Left end of a pneumatic valve manifold: it admits air, collects exhaust and holds the rail clamp. 20,000 a year. In mm, x leftward from the joint face, y back from the port face, z from the rail's underside:
- Rail 35 x 7.5, centre y 37.
- Gasket 1.5 high, centre lines y/z: exhausts 15–26/22–28 and 44.7–51.2/19–28, supply 30.7–38.7/15.5–28, wiring 51.2–89/19–28.5.
- Neighbour's peg holes, 3.15 wide: 16.2/4.7 (a slot, 3.5 long in y), 91.5/4.2 (round).
- Draw pin, 5 with 7.5 flange: 48.8/15, pull 390 N.
- Tube cartridges, 13.4 diameter, 13.9 deep: x 8.15, z 12.5 (exhaust), 28.5 (supply); a 1 mm wire clip from above, y 9, holds both.
- Clamp bar 10 x 5.5, only 2.5 thick at y 16–62: x 22.2, y 2.1–91.5; screws from above, y 5.8, 84.7, draw jaws up under the rail's flanges; tapping screws from below, y 31, 43, fix the bar in the block.
- Circuit board 11.5 x 0.8: z 22.8; a 2.9 tapping screw from the rear, x 8.1, z 23.2, lies in its notch.
- Wiring plate, left: screws 28/33.5, 65.4/33.5, 41.7/26.
- Top cover: screws y 18.5, 60.5.
- 0.7 MPa throughout; supply side tested at 1.05.

Many cored passages and 20,000 a year point to an injection moulding. I take PBT with 30% glass and open the tool along the stack, so the galleries, pegs and gasket groove form on one flat joint face.

The cartridges set the upright part: 16.3 mm wide leaves about 1.3 mm of wall beside them, and down to 0.8 mm where the clip's legs pass. A low foot, 19.5 mm high, reaches out to 30.3 mm for the clamp, with screw holes open from above. Its room lets the steel bar sit on the rail itself, so the screws don't squeeze plastic.

The supply gallery lies between the two exhausts. They therefore join over it, through a chamber open at the top, which the cover shuts.

The draw pin is moulded in, with its flange 2.3 mm behind the face. At 390 N the flange's 24.5 mm² ring presses with 16 MPa. The gasket groove is 1.2 mm deep, which squeezes the gasket 20% when the faces meet.

The part in CadQuery (millimetres):

```python
"""Supply block.

Here x runs rightward from the joint face: the block is drawn toward +x, then mirrored, and ends up at negative x.
"""

import math
import cadquery as cq

DRAFT, EDGE_R, CORE_R, WALL = 0.5, 0.4, 0.6, 2.3
SLOPE = math.tan(math.radians(DRAFT))
PILOT_D = 2.3
SINK_D = 6.1
SCREW_L = 9.5
RAIL_W = 35
RAIL_H = 7.5
RAIL_T = 1.5
RAIL_Y = 37
RAIL_PLAY = 0.25
RAIL_FRONT, RAIL_BACK = RAIL_Y - RAIL_W / 2 - RAIL_PLAY, RAIL_Y + RAIL_W / 2 + RAIL_PLAY
FLANGE_Z = RAIL_H - RAIL_T
HOOK_L, HOOK_Z, TILT = 3, FLANGE_Z - RAIL_PLAY, math.tan(math.radians(10))  # the base tilts on and off about the front flange
PITCH = 10.5
DEPTH = 95
BASE_Z = 1.3
NOSE_Y = 13.5
NOSE_Z = 3.5
TOWER_W, TOWER_Z, FOOT_W, FOOT_Z = 16.3, 39.5, 30.3, 19.5
HEEL_Y = (94.9, 92.7)  # the foot's rear face, at its root and its tip
MAIN_Z = (12.5, 28.5)
PEGS = ((16.2, 4.7), (91.5, 4.2))
PEG_D = 3
PEG_L = 3
PAWL_POCKET, REAR_POCKETS = (59.2, 75.7, 3.3, 17.5), ((90.4, 93.2, 7.5, 19), (90.4, 93.2, 20.5, 28.5))
COMMON_POCKETS = (PAWL_POCKET, (77.4, 88.4, 3.3, 17.5), REAR_POCKETS[0])
TOWER_POCKETS = ((11.4, 13.4, 19.2, 21.8), (16.5, 29.2, 17, 20.5), (54, 57.5, 9.5, 17.5), *COMMON_POCKETS)
ATTIC_POCKETS = ((1.5, 6.8, 36.3, 38.3), (70.7, 75.5, 30, 36.5), (79.5, 92.7, 30, 37.2))
END_RISER, SUPPLY_RISER, POCKET_L = (40.2, 43.2, 17, 26.5), (40.2, 43.2, 17, 23), TOWER_W - 1.8
VALVE_Y = 34.7
PORT_PITCH = 7
PORT_Y = {number: VALVE_Y + k * PORT_PITCH for k, number in enumerate((3, 2, 1, 4, 5), -2)}
LAND = 1.5
GROOVE_W = 1.1
GROOVE_H = 1.2
Y1, Y2, Y3, Y4, Y5, Y6, Y7 = 15, 26, VALVE_Y - 4, VALVE_Y + 4, VALVE_Y + 10, 51.2, 89
Z1, Z2, Z3, Z4, DUCT_Z = 19, 15.5, 22, 28, (19, 28.5)
MAIN_OD, MAIN_RING, MAIN_CORD, MAIN_LENGTH, MAIN_FLOOR = 13.4, 9, 1.5, 13.9, 14.4
PLAY = 0.2
RING_DEPTH = 0.75
CLIP_D = 1
CLIP_Y = 9
CLIP_DEPTH = 1.2
CLIP_ROOM = 5.9
SHOULDER_Y = 10.5
COVER_SCREW_Y = (18.5, 60.5)
RIM = 2.8
SILENCER_Y = (15.8, 68.7)
SILENCER_Z = 32
SUMP_Z = 29.5
FOOT_HOLE_X, FOOT_HOLE_Y, FOOT_HOLE_D = 22.2, (5.8, 84.7), 7.5
CLAMP_W = 10
CLAMP_Y = (2.1, 91.5)
WAIST_T = 2.5
BAR_SCREW_Y, FOOT_ROOF_Z, FLOOR_Y = (RAIL_Y - 6, RAIL_Y + 6), 17.5, 58
JAW_Z = (3.1, 2.7)
DRAW_Y, DRAW_Z, PIN_D, NECK_D, NECK_X, HEAD_X, HEAD_T, ANCHOR_D, ANCHOR_T = 48.8, 15, 5, 2.6, 2, 4.6, 1.3, 7.5, 1
BOARD_T, BOARD_W, BOARD_Z, BOARD_Y, BOARD_GRIP, FEED_W = 0.8, 5.8, 22.8, (Y6 + LAND, Y7 - LAND), 0.8, 11.5
BOARD_EDGE, BUS_Z, BOARD_PLAY = (PITCH - BOARD_W) / 2, BOARD_Z + BOARD_T / 2, 0.05
FEED_SCREW = (-BOARD_EDGE - FEED_W / 2, BUS_Z)
FEED_SEAT = 2.5
PLUG_Y = 65.1
PLATE_FLOOR = 2.8
PLATE_BOSSES, WIRE_WINDOW = ((28, 33.5), (65.4, 33.5)), (PLUG_Y - 10.8, PLUG_Y + 10.8, 23, 28.5)
PLATE_SCREWS = (*PLATE_BOSSES, (41.7, 26))


def rect(u0, u1, v0, v1):
    return [(u0, v0), (u1, v0), (u1, v1), (u0, v1)]


def around(u, v, width, height):
    return rect(u - width / 2, u + width / 2, v - height / 2, v + height / 2)


GALLERY_3, GALLERY_1, GALLERY_5 = rect(Y1, Y2, Z3, Z4), rect(Y3, Y4, Z2, Z4), rect(Y5, Y6, Z1, Z4)
JOINT_LOOPS = [GALLERY_3, GALLERY_1, GALLERY_5, rect(Y6, Y7, *DUCT_Z)]
DUCT = rect(BOARD_Y[0] + BOARD_GRIP, BOARD_Y[1] - BOARD_GRIP, DUCT_Z[0] + LAND, DUCT_Z[1] - LAND)
CLAMP_ROOM = (FOOT_HOLE_X - CLAMP_W / 2 - 0.4, FOOT_HOLE_X + CLAMP_W / 2 + 0.4)
PAST_ANCHOR = WALL + ANCHOR_T + LAND
REAR = cq.Plane.named("XZ", (0, DEPTH, 0))


def side(x):
    return cq.Plane.named("YZ", (x, 0, 0))


def level(z):
    return cq.Plane.named("XY", (0, 0, z))


def group(forms):
    return cq.Workplane().newObject(list(forms))


def placed(form, plane, u=0, v=0):
    return form.moved(cq.Location(plane) * cq.Location((u, v, 0)))


def outline(points, inset=0):
    (u0, v0), _, (u1, v1), _ = points
    return cq.Workplane("XY", origin=((u0 + u1) / 2, (v0 + v1) / 2, 0)).rect(u1 - u0 - 2 * inset, v1 - v0 - 2 * inset)


def drafted(points, plane, depth, inset=0, radius=CORE_R):
    """A prism with rounded corners that narrows with the draft as it leaves the plane."""
    form = outline(points, inset).extrude(abs(depth), taper=DRAFT)
    if radius:
        form = form.edges("not(<Z or >Z)").fillet(radius)
    if depth < 0:
        form = form.mirror("XY")
    return placed(form.val(), plane)


def turned(profile):
    return cq.Workplane("XZ").polyline(profile).close().revolve(360, (0, 0, 0), (0, 1, 0)).val()


def pins(places, d, plane, depth):
    """Round drafted pins, d across at the plane."""
    pin = turned([(0, 0), (d / 2, 0), (d / 2 - abs(depth) * SLOPE, depth), (0, depth)])
    return [placed(pin, plane, *place) for place in places]


def bead(loops, width, plane, height):
    """A seal, or its groove, along closed centre lines."""
    outer = [outline(loop, -width / 2).extrude(height).edges("|Z").fillet(EDGE_R).val() for loop in loops]
    inner = [outline(loop, width / 2).extrude(height).edges("|Z").fillet(CORE_R).val() for loop in loops]
    form = cq.Workplane(obj=outer[0]).union(group(outer[1:])).cut(group(inner))
    return placed(form.val(), plane)


def ties(width, plane, height):
    """Low webs, or their grooves, that make one gasket of the galleries' loops."""
    return [drafted(around((a + b) / 2, (Z3 + Z4) / 2, b - a, width), plane, height, radius=0) for a, b in ((Y2, Y3), (Y4, Y5))]


def port(x, z):
    return cq.Location((x, 0, z), (1, 0, 0), -90)


def cartridge_bore():
    r, seal = (MAIN_OD + PLAY) / 2, MAIN_RING / 2 + RING_DEPTH * MAIN_CORD
    return turned([(0, 0), (r + SHOULDER_Y * SLOPE, 0), (r, SHOULDER_Y), (seal + 0.3, SHOULDER_Y),
                   (seal, SHOULDER_Y + 0.6), (seal, MAIN_FLOOR), (0, MAIN_FLOOR)])


def clip_leg():
    """From the cartridge's axis to the leg's; the legs pinch the groove."""
    return MAIN_OD / 2 - CLIP_DEPTH + CLIP_D / 2 - 0.02


def from_rear(points, y):
    """A core that enters at the rear face and has this outline where it ends, at y."""
    return drafted(points, REAR, DEPTH - y, (y - DEPTH) * SLOPE, 0.3)


def rail_hook(reach):
    """The lip under the front flange, relieved for the tilt."""
    return [(RAIL_FRONT, HOOK_Z), (RAIL_FRONT + reach, HOOK_Z - reach * TILT), (RAIL_FRONT + reach - (HOOK_Z - BASE_Z) * TILT, BASE_Z)]


def board_grooves(x, depth):
    return drafted(rect(*BOARD_Y, BOARD_Z, BOARD_Z + BOARD_T), side(x), depth, -BOARD_PLAY - abs(depth) * SLOPE, 0.15)


def draw_pin_at(x):
    return placed(make_draw_pin(), side(x), DRAW_Y, DRAW_Z)


def male_face(body, x):
    """Gasket groove, locating pegs and the bed of the moulded-in draw pin."""
    body = body.cut(group([bead(JOINT_LOOPS, GROOVE_W, side(x), -GROOVE_H), *ties(GROOVE_W, side(x), -GROOVE_H), draw_pin_at(x)]))
    peg = turned([(0, 0), (PEG_D / 2, 0), (PEG_D / 2 - 0.03, PEG_L - 0.6), (PEG_D / 2 - 0.4, PEG_L), (0, PEG_L)])
    return body.union(group(placed(peg, side(x), *place) for place in PEGS))


def make_draw_pin():
    """Carries 240 N with 7 bar in gallery 1, and 390 N with 7 bar in all three, so that the rail carries none."""
    r, neck, anchor, tip = PIN_D / 2, NECK_D / 2, ANCHOR_D / 2, HEAD_X + HEAD_T
    return turned([(0, -WALL - ANCHOR_T), (anchor, -WALL - ANCHOR_T), (anchor, -WALL), (r, -WALL), (r, NECK_X), (neck, NECK_X),
                   (neck, HEAD_X), (r, HEAD_X), (r, tip - EDGE_R), (r - EDGE_R, tip), (0, tip)])


def tower_front_cores(past_pin):
    """Port 1 leads past gallery 3 to gallery 1; port 3/5 leads past the draw pin to gallery 5."""
    floor = cq.Plane.named("XZ", (0, MAIN_LENGTH, 0))
    return [*[cartridge_bore().moved(port(TOWER_W / 2, z)) for z in MAIN_Z],
            *pins([(TOWER_W / 2 + 2.2, MAIN_Z[1] - 1.2)], 5.8, floor, MAIN_LENGTH - Y4 + LAND + 0.4),
            drafted(around(TOWER_W / 2, MAIN_Z[0], 9.4, 4.6), floor, MAIN_LENGTH - Y5 + LAND, radius=1.8),
            drafted(rect(past_pin, TOWER_W / 2 + 4.5, MAIN_Z[0] - 2.2, MAIN_Z[0] + 2.2), floor, MAIN_LENGTH - PORT_Y[5], radius=1.8)]


def tower_top_cores(past_pin, bosses):
    """The silencer pocket, which joins both exhaust galleries; the clip's way; screw holes."""
    mid, inner = TOWER_W / 2, TOWER_W - RIM
    pocket = (
        cq.Workplane(obj=drafted(rect(RIM, inner, *SILENCER_Y), level(TOWER_Z), SUMP_Z - TOWER_Z))
        .cut(group([drafted(rect(0, TOWER_W, 0, Y4), level(SUMP_Z), SILENCER_Z - SUMP_Z)]))
        .cut(group([drafted(rect(mid - 2.9, mid + 2.9, COVER_SCREW_Y[0] - 6, COVER_SCREW_Y[0] + 3), level(SUMP_Z), 11, radius=2.5),
                    *pins([(mid, COVER_SCREW_Y[1])], 6, level(SUMP_Z), 11)]))
        .cut(group(drafted(rect(mid - 1, TOWER_W, y - 2.9, y + 4), level(SUMP_Z), z + 2.9 - SUMP_Z) for y, z in bosses))
    )
    for x0, x1, y0, y1, z in ((RIM + 0.2, mid - 3.1, Y1, Y2, Z4 - LAND - 1), (past_pin - 0.2, inner - 0.2, Y5, Y6, MAIN_Z[0] - 1)):
        pocket = pocket.union(group([drafted(rect(x0, x1, y0 + LAND + 0.2, y1 - LAND - 0.2), level(SILENCER_Z), z - SILENCER_Z)]))
    foot_holes = [(FOOT_HOLE_X, y) for y in FOOT_HOLE_Y]
    return [pocket.val(), *pins([(mid, y) for y in COVER_SCREW_Y], PILOT_D, level(TOWER_Z), SILENCER_Z - TOWER_Z),
            drafted(around(mid, CLIP_Y + 1.2, 2 * clip_leg(), 3.6), level(TOWER_Z), -3),
            *[drafted(around(mid + s * clip_leg(), CLIP_Y + 0.3, 2.7, 2.2), level(TOWER_Z),
                      MAIN_Z[0] - CLIP_ROOM - TOWER_Z) for s in (-1, 1)],
            *pins(foot_holes, FOOT_HOLE_D + 2 * SLOPE * (TOWER_Z - FOOT_Z), level(TOWER_Z), FOOT_ROOF_Z - TOWER_Z)]


def tower_bottom_cores():
    """The clamp's room, the rail's seat and pockets."""
    roof, drop, bosses = level(FOOT_ROOF_Z), RAIL_H + WAIST_T - FOOT_ROOF_Z, [(FOOT_HOLE_X, y) for y in BAR_SCREW_Y]
    room = (
        cq.Workplane(obj=drafted(rect(*CLAMP_ROOM, CLAMP_Y[0] - 0.4, FLOOR_Y), level(0), FOOT_ROOF_Z, radius=0.3))
        .cut(group(pins(bosses, 6.2, roof, drop) + [drafted(around(*at, CLAMP_W + 3, 1.6), roof, drop) for at in bosses]))
    )
    return [room.val(), *pins(bosses, PILOT_D, level(RAIL_H), SCREW_L + 0.6),
            drafted(rect(3, FOOT_HOLE_X, RAIL_FRONT - 0.3, RAIL_BACK + 0.3), level(0), RAIL_H, radius=0.2),
            *[drafted(rect(PEG_L + 1.2, POCKET_L, *y), level(0), 5.9) for y in ((11.6, 17.6), (89.8, 93.4))],
            *[drafted(around(TOWER_W / 2 + s * 5.6, 3.8, 2.6, 4.4), level(0), sum(MAIN_Z) / 2 + 1) for s in (-1, 1)]]


def jaw_way():
    """The clamp goes in here, and its rear jaw slides on the floor."""
    return from_rear(rect(*CLAMP_ROOM, JAW_Z[1] - 0.15, FOOT_ROOF_Z), FLOOR_Y - 1)


def tower(past_pin, bosses):
    root = TOWER_W - 2
    plan = (
        cq.Workplane("XY")
        .polyline([(root, 0), (FOOT_W, 0), (FOOT_W, HEEL_Y[1]), (root, HEEL_Y[0])]).close()
        .extrude(BASE_Z + FOOT_Z)
    )
    foot = (
        cq.Workplane("XZ")
        .polyline([(root, BASE_Z), (FOOT_W, BASE_Z), (FOOT_W, FOOT_Z - (FOOT_W - TOWER_W) * SLOPE),
                   (root, FOOT_Z + (TOWER_W - root) * SLOPE)]).close()
        .extrude(-DEPTH)
        .intersect(plan)
        .edges().filter(lambda edge: edge.Center().x > TOWER_W and edge.Center().z > NOSE_Z)
        .fillet(EDGE_R)
    )
    body = (
        cq.Workplane("XY", origin=(0, 0, BASE_Z))
        .box(TOWER_W, DEPTH, TOWER_Z - BASE_Z, centered=False)
        .edges("|Z or >Z").fillet(EDGE_R)
        .union(foot)
    )
    underside = (
        cq.Workplane("YZ")
        .polyline([(0, BASE_Z), (NOSE_Y, BASE_Z), (0, NOSE_Z)]).close()
        .polyline([(RAIL_BACK + HOOK_L, BASE_Z), (RAIL_BACK, HOOK_Z), (RAIL_BACK, RAIL_H), (RAIL_FRONT, RAIL_H), *rail_hook(HOOK_L)]).close()
        .extrude(FOOT_W)
    )
    return (
        body.cut(underside)
        .cut(group(drafted(loop, side(0), POCKET_L, LAND) for loop in (GALLERY_1, GALLERY_5)))
        .cut(group([drafted(GALLERY_3, side(0), 6, LAND), drafted(rect(Y2, Y3, Z3 - 1, Z4), side(0), 6, LAND)]))
        .cut(group(drafted(points, side(0), POCKET_L) for points in (DUCT, *[rect(*pocket) for pocket in TOWER_POCKETS])))
        .cut(group([*tower_front_cores(past_pin), *tower_top_cores(past_pin, bosses), *tower_bottom_cores(), jaw_way()]))
    )


def supply_left_cores():
    face = side(-TOWER_W)
    return [drafted(rect(*REAR_POCKETS[1]), face, 4), drafted(rect(*WIRE_WINDOW), face, WALL + 2),
            *pins(PLATE_SCREWS, PILOT_D, face, SCREW_L - PLATE_FLOOR + 0.8),
            *[drafted(rect(*pocket), face, POCKET_L) for pocket in ATTIC_POCKETS]]


def supply_rear_cores():
    """For the screw whose shank lies in the circuit board's notch and keeps the board in when the neighbour's is unplugged from it."""
    return pins([FEED_SCREW], SINK_D, REAR, FEED_SEAT) + pins([FEED_SCREW], PILOT_D, REAR, DEPTH - BOARD_Y[1] + LAND)


block = (
    tower(PAST_ANCHOR, PLATE_BOSSES).mirror("YZ")
    .cut(group([drafted(rect(*SUPPLY_RISER), side(0), -POCKET_L), drafted(rect(*END_RISER), side(0), -7),
                drafted(rect(*REAR_POCKETS[1]), side(0), -4)]))
    .cut(group([board_grooves(0, -BOARD_EDGE - FEED_W), *supply_left_cores(), *supply_rear_cores()]))
)

result = male_face(block, 0)
```
